A fixed pin holds a journal roller beside its carrier, with a radial load of up to 340 N from the rotor's weight acting 12 mm from the carrier's face. The carrier is 16 mm thick and has a 15 mm bore, 5 mm deep, followed by an M10 × 1 thread; on its face stack a 2.4 mm spacer, a bearing 15 × 32 × 9 mm, a 1.2 mm shim and a second such bearing, whose inner rings measure 20.4 mm outside and must be clamped together. From 22 to 23.5 mm off the face, a dust cover with a 21 mm bore turns round the pin's end; the place is oily and dusty, and 400 pins are needed a year.

The pin has two jobs, to carry the roller sideways and to clamp the inner rings, and each gets its own diameter. A seat of 14.99 mm runs through the bearings and 4 mm on into the carrier's bore. That pilot takes the side load and centres the roller, while the M10 × 1 thread only pulls. The moment at the carrier's face is 340 N × 12 mm = 4.1 N m.

The bore is 5 mm deep and the pilot 4 mm long, so the shoulder never bottoms, and all the pull goes through the stack of 21.6 mm.

The head is 20 mm across: it presses on the inner ring alone, and the cover turns round it with 0.5 mm of room. Two flats, 17 mm apart, take a spanner. They begin 1 mm from the bearing, so the head is still fully round where the cover's inner edge passes it.

Seat and thread are turned in one chucking from C45, so that they share one axis. A relief behind the thread lets it be cut cleanly up to the seat.

CAD program (FreeCAD, mm):

```python
"""Roller pin."""

import FreeCAD as App
import Part
from FreeCAD import Vector

FINE = 1  # pitch
RELIEF = {1: 1.6, 1.25: 2, 1.5: 2.3, 1.75: 2.6, 2: 3}  # DIN 76: by so much a thread relief is under the diameter
BORE_CLIP_32 = (33.7, 1.2, -3.2, -5.4, 6.6)
SIDES = (-1, 1)
CARRIER_T = 16
ROLLER_W = 20
ROLLER_GAP = 2
ROLLER_HEAD_D = 20
B6002 = (15, 32, 9, 20.4)
ROLLER_STACK = [ROLLER_GAP + ROLLER_W / 2 + s * (BORE_CLIP_32[1] / 2 + B6002[2]) for s in SIDES]  # outer faces of a roller's bearings
ROLLER_PILOT = 4


def turned(corners):
    """Revolves corners (radius, z) about z."""
    points = [Vector(r, 0, z) for r, z in corners]
    face = Part.Face(Part.makePolygon(points + points[:1]))
    return face.revolve(Vector(0, 0, 0), Vector(0, 0, 1), 360)


def stepped(steps, start=0, edge=0.5):
    """A shaft of (diameter, length) steps along z, with chamfered ends; a third size chamfers a step wherever it stands proud."""
    corners, z = [(0, start)], start
    radii = [0, *[step[0] / 2 for step in steps], 0]
    for (d, length, *own), before, after in zip(steps, radii, radii[2:]):
        a, b = (min(own[0] if own else edge * (other == 0), max(d / 2 - other, 0)) for other in (before, after))
        corners += [(d / 2 - a, z), (d / 2, z + a), (d / 2, z + length - b), (d / 2 - b, z + length)]
        z += length
    return turned(list(dict.fromkeys((round(r, 6), round(h, 6)) for r, h in [*corners, (0, z)])))


def stud(d, length, pitch):
    """Steps of a thread and of its relief at the shoulder."""
    return [(d, length - 2 * pitch), (d - RELIEF[pitch], 2 * pitch)]


def flats(shape, across, start, end):
    """Two flats for a spanner."""
    for x in (-across, across / 2):
        shape = shape.cut(Part.makeBox(across / 2, 2 * across, end - start, Vector(x, -across, start)))
    return shape


def make_roller_pin():
    """z = 0 is the carrier's face; the head clamps both inner rings, the shim between them and the spacer."""
    pin = stepped([*stud(10, CARRIER_T - ROLLER_PILOT, FINE), (B6002[0] - 0.01, ROLLER_PILOT + ROLLER_STACK[1], 0.5), (ROLLER_HEAD_D, 5, 0.5)], -CARRIER_T, 0.7)
    return flats(pin, 17, ROLLER_STACK[1] + 1, ROLLER_STACK[1] + 5)


result = make_roller_pin()
Part.show(result)
```
